- Protects the end of a drone's carbon arm tube (30 mm outside, 27 mm inside) where a cast motor pod clamps on it.
- Datum: axis of a 6 mm locating peg, which enters the tube from above through a 6.2 mm hole; x runs along the tube toward the motor. The tube ends at x = 25.
- The pod grips in two narrow round seats of 33.7 mm: from x = −24 to −20, and from 17.7 to 22.3.
- The motor lifts with 150 N at x = 98.
- The peg must reach the tube through this part.
- It stays on the tube for life.
- Outdoors, mist and rinsing, 0 to 45 °C. 16,000 a year.

The motor's lift works on the two seats like a crowbar. They are about 42 mm apart, and the one nearer the motor carries some 430 N on a strip under 5 mm wide. A 1.5 mm carbon wall shouldn't take that as a line load, so a metal sleeve spreads it.

The sleeve is 6061 pipe of 33.7 mm, a standard outside size that needs no turning. It is bored to 30.2 mm, which leaves 0.1 mm all round for adhesive and a 1.75 mm wall, and is parted off at 49 mm. That length covers both seats, from x = −24 to the tube's end.

One 6.2 mm hole goes through the upper wall only, in line with the tube's own, for the peg. The lower wall stays whole and covers the tube's lower hole. Anodising protects the aluminium.

CAD program (OpenSCAD, mm):

```openscad
// Tube cuff. Bonded on the tube's end, about the peg's hole. It spreads the pod's clamping over the carbon.

$fn = 96;

ARM_LONG = 505;
TUBE_D = 30;
TUBE_FROM = 62;
TUBE_LONG = 370;
TUBE_END = TUBE_FROM + TUBE_LONG - ARM_LONG;  // from the motor's axis
TUBE_HOLE = 6.2;
GLUE_GAP = 0.1;
// bored from DN 25 pipe
CUFF_D = 33.7;
CUFF_BORE = TUBE_D + 2 * GLUE_GAP;
CUFF_LONG = 49;
PEG_X = -98;

eps = 0.01;

difference() {
    translate([TUBE_END - PEG_X - CUFF_LONG, 0, 0])
        rotate([0, 90, 0])
            difference() {
                cylinder(d = CUFF_D, h = CUFF_LONG);
                translate([0, 0, -eps])
                    cylinder(d = CUFF_BORE, h = CUFF_LONG + 2 * eps);
            }

    cylinder(d = TUBE_HOLE, h = CUFF_D);
}
```
